Please design the cloth back of a vest that carries an arm machine; about 85 N hangs on it. A metal plate lies on its outer side, a 10 mm pad on its inner side.

Datum: centre line, 100 mm above the plate's lumbar bend (7°, starting at y = −100). The plate is 170 mm wide, from y = 76 to 195 mm below the bend's lower edge. M4 bolts pass at x = ±73, y = 38 and −75, and at x = ±65, 50 and 160 mm below that edge. Each runs in a steel bush 6 mm across and 2 mm long, with a flange 12 mm across and 1 mm thick on the pad's side, so that it clamps metal, not cloth. Screw heads 7.6 mm across stand 2.2 mm off the plate at x = ±50, y = −16, 20 and 56.

Shoulder straps, 58 mm wide and 1 mm off the plate's sides, and strap buckles are sewn on beside the plate. Worn indoors. Three a year.

Fabric 2 mm thick matches the bushes' length, so the bolts pull up on steel and the cloth is held without being crushed. The laser cuts outline and holes in one pass from a flat blank, and the cloth follows the 7° bend by itself.

The panel is 300 mm wide, which leaves 65 mm on each side of the plate for sewing, and reaches 6 mm past the shoulder straps. At 280 mm they would hang 4 mm over the edge. It runs from y = 48 to 210 mm below the bend, 15 mm past the plate's lower edge, so that edge never meets the wearer. The plate's top edge stands 28 mm higher than y = 48, with two screw heads below it, and a straight top would leave all that bare against the upper back. So a tongue 160 mm wide runs up between the shoulder straps to y = 91, 15 mm past that edge. Its sides stay 2 mm clear of the straps' own pads, which lie in front of 3 of the 5 mm of plate that show on each side of it; the other 2 mm lie at the bottom of that gap. Cloth alone doesn't cushion an edge: the 10 mm pad's designer is asked for the same outline, 300 mm wide and with the same tongue. Corners, those at the tongue's root included, are rounded to 14 mm.

Eight 6.4 mm holes pass the bushes. Six 10 mm holes clear the screw heads, so they don't lift the cloth; the top pair lies in the tongue.

The model, in build123d:

```python
"""Back panel."""

from math import asin, cos, degrees, radians, sin
from build123d import *

SHOULDER = (-180, 0, 1400)  # where the three shoulder axes meet
LOWEST = 770  # heights are as worn; the drawing is lowered by this, so that the strap tails end on z = 0
LEAN = 7  # of the upper back, from upright
REAR_REACH = 142  # shoulder centre to the output face of the arm machine's rear drive
HEIGHT_TRAVEL = 40  # of the arm machine on the plate's rails, upward from the setting drawn
CLEAR = {2: 2.4, 3: 3.4, 4: 4.5, 5: 5.5}
RISE = 3  # from the rear drive's output face to the level from which the drive is measured
PLATE_Z = 33.5
CELL_CIRCLE = 30
CUFF_PLATE = 1.5
CUFF_PLATE_D = 40
ANCHOR_BAR, ANCHOR_SCREWS = (12, 26, 3), [(0, -7), (0, 7)]
BEAM_THICK = 16
RAIL_X = 50
RAIL_SCREWS = (-36, 0, 36)
GUIDE_HIGH = 28
RAIL_Y = HEIGHT_TRAVEL / 2
BACK_THICK, BACK_HALF, BACK_TOP, BACK_KNEE, BACK_BEND, LUMBAR_LONG = 4, 85, 76, -100, 40, 195
COLLAR_D = 6  # of the bushes by which bolts clamp past the cloth
VEST_BOLTS = [(x, y) for x in (-73, 73) for y in (38, -75)]
CASE_WIDE = 150
CASE_LONG = 180
CASE_LID = 2
CASE_DROP = 105
CASE_BOLTS = [(x, y) for x in (-65, 65) for y in (-55, 55)]
CASE_POSTS = [(x, y) for x in (-68, 68) for y in (-83, 83)]
BATTERY_PAD = 11
MAIN_Y = 24
RESISTOR_AT = (38, 66)
FRONT_Y, FRONT_X, FRONT_TOP, FRONT_BOTTOM = -132, -3, 1468, 1092
FRONT_FLAT, FRONT_BEND, WING_ANGLE, WING = 55, 150, 16, 43
PANEL, PAD, WEBBING, FLAP = 2, 10, 1.5, 3
ROW_WIDE = 25
FLAP_TOP, FLAP_BAND = 1264, 38
VEST_HALF, VEST_TOP = 150, 48  # back panel; the shoulder straps reach 144 from its middle
TONGUE_HALF, TONGUE_TOP = 80, BACK_TOP + 15  # between the straps' pads, and past the plate's top edge
YOKE_WIDE, YOKE_THICK, YOKE_LAP, YOKE_PAD = 58, 3, 24, 12
WAIST_Z, WAIST_WIDE, WAIST_FROM, CHEST_Z, CHEST_WIDE = 1165, 76, 42, 1362, 50
WAIST_RUN, CHEST_RUN, SEWN_LAP = 120, 130, 40  # the bands end on the flanks, and webbing runs on from there to a ladder lock on the back
LOCK_BAR, LOCK_BASE = 2, 1.5  # radius of the bar that the webbing turns back round; how far a lock lifts its webbing
CAM_BAR = 1.5
LOOP_LONG = 32
CAM_LIFT = 2 * (WEBBING + CAM_BAR)
STOP_AT = (16, 1347)
STOP_BOLTS = [(-22, 8), (22, 8)]
STOP_LEAD = (0, 8)
GROMMET_D = 11
SPREADER_THICK = 3
PAD_GAP = 26  # between the two front pads, where the spreader and the stop's lead lie
CHANNEL_ANGLE, LOOP_WIDE = 8, 10  # the upper pad ends this far round the chest's left curve, and the lead rises between it and the side pad
CUT = Mode.SUBTRACT


def polar(r, angle):
    return r * cos(radians(angle)), r * sin(radians(angle))


def circle_of(count, across, first=0):
    return [polar(across / 2, first + k * 360 / count) for k in range(count)]


def outline(*corners):
    """A polygon; a corner (x, y, r) is rounded."""
    with BuildSketch() as s:
        with BuildLine():
            Polyline(*[c[:2] for c in corners], close=True)
        make_face()
        for x, y, r in (c for c in corners if len(c) == 3):
            fillet(s.vertices().sort_by_distance((x, y, 0))[0], r)
    return s.sketch


def half(size):
    return -size / 2, size / 2


CELL_SCREWS = circle_of(4, CELL_CIRCLE, 45)


def k_factor(r, t):
    return 0.5 if r > 3 * t else 0.43 if r > t else 0.38


def allowance(r, angle, t):
    return radians(abs(angle)) * (r + k_factor(r, t) * t)


def past_bend(bend, t):
    """Where a bend puts the part of the blank that lies beyond it."""
    x, y, heading, r, angle = bend
    line, centre = Pos(x, y) * Rot(Z=heading), r + t if angle > 0 else -r
    return line * Pos(0, 0, centre) * Rot(Y=-angle) * Pos(-allowance(r, angle, t), 0, -centre) * line.inverse()


def folded(blank, t, *chains):
    """The blank, t thick, bent along each chain of bends outward from the part that stays flat."""
    far, solids = 6000, []
    zone = lambda line, x0, x1: line * Pos((x0 + x1) / 2, 0) * Face.make_rect(x1 - x0, far)
    base = blank.face()
    for chain in chains:
        place, rest = Location(), base
        for k, bend in enumerate(chain):
            x, y, heading, r, angle = bend
            line, long = Pos(x, y) * Rot(Z=heading), allowance(r, angle, t)
            near = (rest - zone(line, 0, far)).face()
            if k:
                solids.append(place * Solid.extrude(near, (0, 0, t)))
            else:
                base = near
            first, *_, last = (line.inverse() * (rest - zone(line, -far, 0) - zone(line, long, far)).face()).edges().sort_by(Axis.X)
            cut, drift = Pos(0, first.center().Y, t / 2) * Face.make_rect(first.length, t, Plane.YZ), last.center().Y - first.center().Y
            axis = Axis((0, 0, r + t if angle > 0 else -r), (0, -angle, 0))
            if abs(drift) < 0.001:
                solids.append(place * line * Solid.revolve(cut, abs(angle), axis))
            else:  # a strip that crosses the bend aslant winds along it
                solids.append(place * line * Solid.make_loft([Pos(0, drift * i / 12) * cut.outer_wire().rotate(axis, abs(angle) * i / 12) for i in range(13)]))
            rest, place = (rest - zone(line, -far, long)).face(), place * past_bend(bend, t)
        solids.append(place * Solid.extrude(rest, (0, 0, t)))
    with BuildPart() as p:
        add([Solid.extrude(base, (0, 0, t)), *solids])
    return p.part


def course(moves, wide, t):
    """Blank, bends and far end of a strap that starts along x. A move is a length, ("roll", inner radius, angle),
    the same with the slant of the roll's line, or, in shaped cloth only, ("turn", radius, angle) in its plane."""
    at, place, bends, faces = Location(), Location(), [], []
    for move in moves:
        kind, r, angle, slant = (*move, 0)[:4] if isinstance(move, tuple) else ("run", move, 0, 0)
        if kind == "turn":
            centre = r if angle > 0 else -r
            faces.append(at * Face.revolve(Edge.make_line((0, -wide / 2), (0, wide / 2)), abs(angle), Axis((0, centre, 0), (0, 0, angle))))
            at *= Pos(0, centre) * Rot(Z=angle) * Pos(0, -centre)
            continue
        if kind == "roll":
            bends.append((at.position.X, at.position.Y, at.orientation.Z + slant, r, angle))
            place *= past_bend(bends[-1], t)
        long = allowance(r, angle, t) / cos(radians(slant)) if kind == "roll" else r
        faces.append(at * Pos(long / 2, 0) * Face.make_rect(long, wide))
        at *= Pos(long, 0)
    with BuildSketch() as s:
        add([f if f.normal_at().Z > 0 else -f for f in faces])
    return s.sketch, bends, place * at


def closing(moves, t, start, target):
    """The length that moves(length) needs for the strap to end lying on the target plane."""
    off = [(target.inverse() * start * course(moves(run), 10, t)[2]).position.Z for run in (10, 110)]
    return 10 - 100 * off[0] / (off[1] - off[0])


TORSO = Pos(0, 0, -LOWEST) * Pos(*SHOULDER) * Rot(X=LEAN)
M1 = TORSO * Pos(0, REAR_REACH + RISE, 0) * Rot(X=-90)
BEAM_Z = PLATE_Z - BEAM_THICK
SPINE_X = -SHOULDER[0]
BACK = M1 * Pos(SPINE_X, 0, BEAM_Z - GUIDE_HIGH - BACK_THICK) * Rot(Z=180)  # on the back plate's inner face: y up, z rearward
LUMBAR = BACK * past_bend((0, BACK_KNEE, -90, BACK_BEND, -LEAN), BACK_THICK) * Pos(0, BACK_KNEE - allowance(BACK_BEND, LEAN, BACK_THICK))
FRONT = Pos(FRONT_X, FRONT_Y, -LOWEST) * Rot(X=90)  # behind the front panel: y up, z forward


def wing(side, height, level):
    """On the front panel's left (1) or right (-1) wing, where its flat begins: y up, z outward."""
    return FRONT * Pos(side * FRONT_FLAT, height, -FRONT_BEND) * Rot(Y=side * WING_ANGLE) * Pos(0, 0, FRONT_BEND + level)


def blank(x, y, r=0, holes=(), less=(), more=()):
    with BuildSketch() as s:
        with Locations((sum(x) / 2, sum(y) / 2)):
            RectangleRounded(x[1] - x[0], y[1] - y[0], r) if r else Rectangle(x[1] - x[0], y[1] - y[0])
        for shape in more:
            add(shape)
        for d, at in holes:
            with Locations(*at):
                Circle(d / 2, mode=CUT)
        for shape in less:
            add(shape, mode=CUT)
    return s.sketch


def disc(across, holes):
    with BuildSketch() as s:
        Circle(across / 2)
        for d, at in holes:
            with Locations(*at):
                Circle(d / 2, mode=CUT)
    return s.sketch


def front_layer(level, t, y, r=0, holes=(), less=()):
    """A layer that follows the curve of the chest, level outside the panel's inner face."""
    reach = FRONT_FLAT + allowance(FRONT_BEND + level, WING_ANGLE, t) + WING
    return blank((-reach, reach), y, r, holes, less), t, *[[(side * FRONT_FLAT, 0, 90 - 90 * side, FRONT_BEND + level, -WING_ANGLE)] for side in (1, -1)]


def upper_pad():
    flat, t, [left], right = front_layer(-PAD, PAD, UPPER_PAD_Y, 14, less=[NECK_SCOOP])
    end = FRONT_FLAT + allowance(FRONT_BEND - PAD, CHANNEL_ANGLE, PAD) + 2
    return flat - blank((end, 2 * VEST_HALF), (FRONT_BOTTOM, FRONT_TOP + 1)), t, [(*left[:4], -CHANNEL_ANGLE)], right


def back_layer(level, t, wide, top, long, r, holes=(), low_holes=(), less=(), more=()):
    """A layer that follows the back plate; low_holes are measured from the foot of its bend."""
    foot = BACK_KNEE - allowance(BACK_BEND + level, LEAN, t)
    holes = [*holes, *[(d, [(x, foot + y) for x, y in at]) for d, at in low_holes]]
    return blank(half(wide), (foot - long, top), r, holes, less, more), t, [(0, BACK_KNEE, -90, BACK_BEND + level, -LEAN)]


def strap(moves, wide, t, behind=None):
    """behind: the moves of a second end, which starts along -x."""
    flat, bends, _ = course(moves, wide, t)
    chains = [bends]
    if behind:
        other, bends, _ = course(behind, wide, t)
        flat, chains = flat + Rot(Z=180) * other, [[(-x, -y, heading + 180, r, angle) for x, y, heading, r, angle in bends], *chains]
    return flat, t, *filter(None, chains)


def on_stop(at):
    return [(STOP_AT[0] - FRONT_X + x, STOP_AT[1] + y) for x, y in at]


RAIL_HOLES = [(x, RAIL_Y + y) for x in (-RAIL_X, RAIL_X) for y in RAIL_SCREWS]
CASE_HOLES = [(x, y - CASE_DROP) for x, y in CASE_BOLTS]
WAIST_LEVEL, CHEST_LEVEL = PANEL + FLAP, PANEL + WEBBING
YOKE_X, YOKE_BEND, YOKE_CROWN, YOKE_SWAY = 25, 28, 90, {1: 20, -1: 13}  # each strap comes down close beside the back plate


def yoke_moves(side, inset=0, lap=(YOKE_LAP, 45)):
    """Over the shoulder, from the front panel's wing to the back panel; inset gives what lies under it."""
    rolls, sway = lambda r, angle: ("roll", r - inset, -angle), YOKE_SWAY[side]
    return lambda run: [lap[0], rolls(YOKE_BEND, 50), YOKE_PAD, rolls(YOKE_CROWN, 40), 2, ("turn", 50, -side * (WING_ANGLE + sway)), run, ("turn", 50, side * sway), 2,
                        rolls(YOKE_CROWN, 40), YOKE_PAD, rolls(YOKE_BEND, 50 - LEAN), lap[1]]


def yoke_start(side):
    return wing(side, FRONT_TOP - YOKE_LAP, PANEL) * Pos(side * YOKE_X, 0) * Rot(Z=90)


BUCKLE_GAP = 4  # a band is parted under its buckle
WAIST_TAB = [FRONT_FLAT - WAIST_FROM, ("roll", FRONT_BEND + WAIST_LEVEL, -WING_ANGLE), 2]
WAIST_BAND = [WING - WAIST_TAB[-1] - BUCKLE_GAP, ("roll", 36, WING_ANGLE - 90), WAIST_RUN]


def waist_start(side):
    return FRONT * Pos(side * WAIST_FROM, WAIST_Z, WAIST_LEVEL) * Rot(Z=90 - 90 * side)


def band_start(side):
    return waist_start(side) * course(WAIST_TAB, WAIST_WIDE, PANEL)[2] * Pos(BUCKLE_GAP, 0)


CHEST_LAP, CHEST_TAB = 18, 34
CHEST_START = wing(1, CHEST_Z, CHEST_LEVEL) * Pos(-CHEST_LAP, 0)
CHEST_BAND = CHEST_START * Pos(CHEST_TAB + BUCKLE_GAP, 0)
YOKE_RUN = {side: closing(yoke_moves(side), YOKE_THICK, yoke_start(side), BACK) for side in (1, -1)}
CHEST_STRAP = [CHEST_LAP + WING - CHEST_TAB - BUCKLE_GAP, ("roll", 30, WING_ANGLE - 90), CHEST_RUN]
PAD_LAP = (0.5, 0.5)
ROUND_BAR = ("roll", LOCK_BAR, 180)
DROOP_R = 8  # a tail droops by half a turn about a line at 45 degrees
TAIL_DROP = WAIST_Z - LOWEST - allowance(DROOP_R, 180, WEBBING) * sin(radians(45))


def adjuster(band, moves, t, panel, lean, inward, outward, side, drop):
    """Webbing that is sewn on a band's end, runs to a ladder lock on the back panel, turns back through it and hangs: its start, the lock's place, and its moves."""
    start = band * course(moves, 10, t)[2] * Pos(-SEWN_LAP, 0, t)
    to_lock = lambda run: [run, ("roll", 20, -90, lean), inward]
    taut = to_lock(closing(to_lock, WEBBING, start, panel * Pos(0, 0, LOCK_BASE)))
    return start, start * course(taut, 10, WEBBING)[2], [*taut, ROUND_BAR, outward, ("roll", DROOP_R, -180, 45 * side - lean / 2), drop]


def ripple(rise):
    """A loose tail swings to its right by standing up in a small cone: by 17 degrees, if it rises at 50."""
    crest = 2 * degrees(asin(sin(radians(rise)) * cos(radians(45))))
    return [("roll", 3, rise, -45), 16, ("roll", 6, -crest), 16, ("roll", 3, rise, 45)]


ADJUSTERS = {"Left strap tail": adjuster(band_start(1), WAIST_BAND, PANEL, LUMBAR, 0, 40, 140, 1, TAIL_DROP),
             "Right strap tail": adjuster(band_start(-1), WAIST_BAND, PANEL, LUMBAR, 0, 44, 96, -1, TAIL_DROP),
             "Short strap tail": adjuster(CHEST_BAND, CHEST_STRAP, WEBBING, BACK, LEAN, 34, 86, 1, 285)}
HANGER_RUN = 66
UPPER_SLANT = 23
UPPER_RAMP = (WEBBING + CAM_LIFT - YOKE_THICK - (20 + WEBBING) * (1 - cos(radians(30)))) / sin(radians(30))
UPPER_LEAD = [14, ("roll", 10, 30), UPPER_RAMP, ("roll", 10, -30), 21]
UPPER_LAP = [2 / cos(radians(UPPER_SLANT)), ("roll", YOKE_BEND + YOKE_THICK, -50, -UPPER_SLANT), 7]
LOWER_SLANT, FLANK_SLOPE = 7, 30  # from upright at its buckle, which swings in its loop toward the pull; below level under the arm
LOWER_START = wing(-1, 1366, PANEL + WEBBING + CAM_LIFT) * Pos(-37, 0) * Rot(Z=LOWER_SLANT - 90)


def under_arm(run):
    return [40, ("roll", WEBBING, -180, (FLANK_SLOPE - LOWER_SLANT - 90) / 2), 18, ("roll", 16, 90 - WING_ANGLE, FLANK_SLOPE), run, ("roll", 30, 90, FLANK_SLOPE), SEWN_LAP + 10]


UNDER_RUN = closing(under_arm, WEBBING, LOWER_START * Rot(Z=180), LUMBAR * Pos(0, 0, WEBBING))
HUMP = [("roll", 2, 60), 1.6, ("roll", 2, -60)]
LEAD_LOOP = [14, *HUMP, 10, *HUMP[::-1], 14]
NECK_SCOOP = Pos(0, FRONT_TOP + 110) * blank((-120, 120), (-120, 120), 119)
LEAD_AT = on_stop([STOP_LEAD])[0]
UPPER_PAD_Y = (LEAD_AT[1] + PAD_GAP / 2, FRONT_TOP)
BACK_LONG, TAB_LAP = LUMBAR_LONG + 15, 20
# The back panel's tongue, on a foot that lies within the panel and carries the rounded corners at its root
TONGUE = outline((-TONGUE_HALF - 28, VEST_TOP - 14), (TONGUE_HALF + 28, VEST_TOP - 14), (TONGUE_HALF + 28, VEST_TOP), (TONGUE_HALF, VEST_TOP, 14),
                 (TONGUE_HALF, TONGUE_TOP, 14), (-TONGUE_HALF, TONGUE_TOP, 14), (-TONGUE_HALF, VEST_TOP, 14), (-TONGUE_HALF - 28, VEST_TOP))
CUTS = {
    "Front panel": lambda: front_layer(0, PANEL, (FRONT_BOTTOM, FRONT_TOP), 14, [(CLEAR[4], on_stop(STOP_BOLTS)), (GROMMET_D + 4, [LEAD_AT])], [NECK_SCOOP]),
    "Front pad": lambda: front_layer(-PAD, PAD, (FRONT_BOTTOM + TAB_LAP, LEAD_AT[1] - PAD_GAP / 2), 8),
    "Upper front pad": upper_pad,
    "Side front pad": lambda: (blank((0, WING), UPPER_PAD_Y, 14), PAD),
    "Webbing row": lambda: front_layer(PANEL, WEBBING, half(ROW_WIDE)),
    "Front flap": lambda: front_layer(PANEL, FLAP, (FRONT_BOTTOM, FLAP_TOP), 14),
    "Flap band": lambda: front_layer(PANEL + FLAP, PANEL, (FLAP_TOP - FLAP_BAND, FLAP_TOP), 8),
    "Belt tab": lambda: (outline((-52, FRONT_BOTTOM + TAB_LAP), (-80, FRONT_BOTTOM - 1, 3), (28, FRONT_BOTTOM - 42, 4), (36, FRONT_BOTTOM + TAB_LAP)), FLAP),
    "Back panel": lambda: back_layer(-PANEL, PANEL, 2 * VEST_HALF, VEST_TOP, BACK_LONG, 14, [(COLLAR_D + 0.4, VEST_BOLTS), (10, RAIL_HOLES)], [(COLLAR_D + 0.4, CASE_HOLES)], more=[TONGUE]),
    "Back pad": lambda: back_layer(-PANEL - PAD, PAD, 2 * VEST_HALF, VEST_TOP, BACK_LONG, 14, [(16, VEST_BOLTS)], [(16, CASE_HOLES)]),
    "Back plate": lambda: back_layer(0, BACK_THICK, 2 * BACK_HALF, BACK_TOP, LUMBAR_LONG, 12, [(CLEAR[4], VEST_BOLTS + RAIL_HOLES)], [(CLEAR[4], CASE_HOLES)],
                                     [blank((-34, 34), (-82, BACK_TOP - 18), 12), blank((-52, 52), (BACK_KNEE - 175, BACK_KNEE - 30), 14)]),
    "Stop spreader": lambda: (blank(half(62), (STOP_LEAD[1] - 11, STOP_LEAD[1] + 11), 4, [(CLEAR[4], STOP_BOLTS), (GROMMET_D, [STOP_LEAD])]), SPREADER_THICK),
    "Case lid": lambda: (blank(half(CASE_WIDE), half(CASE_LONG), 8, [(CLEAR[3] + 0.2, [*CASE_POSTS, RESISTOR_AT])], [Pos(9 * k, MAIN_Y) * SlotOverall(40, 3, rotation=90) for k in range(-5, 6)]), CASE_LID),
    "Battery pad": lambda: (blank(half(90), half(50), 5), BATTERY_PAD),
    "Left shoulder strap": lambda: strap(yoke_moves(1)(YOKE_RUN[1]), YOKE_WIDE, YOKE_THICK),
    "Right shoulder strap": lambda: strap(yoke_moves(-1)(YOKE_RUN[-1]), YOKE_WIDE, YOKE_THICK),
    "Left shoulder pad": lambda: strap(yoke_moves(1, YOKE_PAD, PAD_LAP)(YOKE_RUN[1]), YOKE_WIDE + 8, YOKE_PAD),
    "Right shoulder pad": lambda: strap(yoke_moves(-1, YOKE_PAD, PAD_LAP)(YOKE_RUN[-1]), YOKE_WIDE + 8, YOKE_PAD),
    "Waist tab": lambda: strap(WAIST_TAB, WAIST_WIDE, PANEL),
    "Chest tab": lambda: strap([CHEST_TAB], CHEST_WIDE, WEBBING),
    "Waist band": lambda: strap(WAIST_BAND, WAIST_WIDE, PANEL),
    "Chest strap": lambda: strap(CHEST_STRAP, CHEST_WIDE, WEBBING),
    "Chest hanger": lambda: strap([HANGER_RUN, ROUND_BAR, 56], ROW_WIDE, WEBBING),
    "Upper tension strap": lambda: strap([*UPPER_LEAD, 88, *ripple(50), 46], ROW_WIDE, WEBBING, UPPER_LAP),
    "Lower tension strap": lambda: strap([20, ("roll", 30, 4), 112, ("roll", 60, -4), 150], ROW_WIDE, WEBBING, under_arm(UNDER_RUN)),
    **{name: lambda moves=moves: strap(moves, ROW_WIDE, WEBBING) for name, (_, _, moves) in ADJUSTERS.items()},
    "Buckle loop": lambda: strap([LOOP_LONG, ("roll", CAM_BAR, 210), 4.6, ("roll", CAM_BAR, -30), LOOP_LONG - 7], ROW_WIDE, WEBBING),
    "Lead loop": lambda: strap(LEAD_LOOP, LOOP_WIDE, WEBBING),
    "Pull tab": lambda: strap([62], 5, WEBBING),
    "Strap clamp": lambda: (blank(half(ANCHOR_BAR[0]), half(ANCHOR_BAR[1]), 3, [(CLEAR[3], ANCHOR_SCREWS)]), ANCHOR_BAR[2]),
    "Cuff plate": lambda: (disc(CUFF_PLATE_D, [(CLEAR[4], CELL_SCREWS)]), CUFF_PLATE),
}

result = folded(*CUTS['Back panel']())
```
